This plate joins everything that swings with the front wheels of a 400 kg vehicle. From the kingpin's axis, x rearward and y to the right, it takes the welded 30 mm kingpin at the origin, an 18 mm stop-post spigot at (0, -70), and from below two upright 6 mm cheeks at y = ±16 to ±22, their top edges level from x = -281 to 36, which hold the wheel axle; M8 screws hold a 40 mm wide arm on top at (-125, 0), (-138, 48) and (-151, 97) and a damper below at (34, 73), a spring bracket is welded on at (11, 83), and a cable bush needs 22 mm at (-42, 38). The front wheels send up to 3.2 kN upward and 890 N of braking from the floor, 130 mm below; brake flanges 112 mm across turn with the plate, with inner faces at y = ±130 and their axis 40 mm under it, and 400 plates are needed a year.

Most neighbours are welded or screwed on, so a flat S235 plate, laser-cut and tapped, does the whole job. At 8 mm thick it gives the M8 screws one diameter of thread without nuts.

The cheeks pass 1 mm outside the kingpin, so the wheel load goes almost straight from one to the other and hardly bends the plate. Against braking, the cheeks act as ribs along its length. The kingpin and post holes are 0.3 mm over their spigots, which locates both for welding.

The right edge stops at y = 120, 10 mm short of the brake flange. It still leaves 23 mm beyond the outermost arm screw. The left front corner is cut off on a slant, because nothing mounts there.

The part in CadQuery (millimetres):

```python
"""Steering plate."""

import math
import cadquery as cq

CUT_PLAY = 0.3  # a cut hole round a turned spigot
BUSH_HOLE = 22
KING_BEARING = (30, 40, 62, 16)
STEER_PLATE_T = 8
STEER_BUSH = (-42, 38)
POST_SPIGOT = 18
STOP_R = 70
DAMPER_R = 80
DAMPER_ANGLE = 65
ARM_X = -125
ARM_HEADING = 105
ARM_BOLTS = (0, 50, 100)


def polar(radius, angle):
    return radius * math.cos(math.radians(angle)), radius * math.sin(math.radians(angle))


def make_steering_plate():
    arm_spots = [(ARM_X + x, y) for x, y in (polar(bolt, ARM_HEADING) for bolt in ARM_BOLTS)]
    return (
        cq.Workplane("XY")
        .polyline([(-190, -36), (-30, -104), (30, -104), (64, 120), (-190, 120)])
        .close()
        .extrude(STEER_PLATE_T)
        .edges("|Z and (not <X)")
        .fillet(20)
        .edges("|Z and <X")
        .fillet(10)
        .faces(">Z")
        .workplane(origin=(0, 0, 0))
        .pushPoints([(0, 0)])
        .hole(KING_BEARING[0] + CUT_PLAY)
        .pushPoints([(0, -STOP_R)])
        .hole(POST_SPIGOT + CUT_PLAY)
        .pushPoints([STEER_BUSH])
        .hole(BUSH_HOLE)
        .pushPoints([polar(DAMPER_R, DAMPER_ANGLE), *arm_spots])
        .hole(8)
    )


result = make_steering_plate()
```
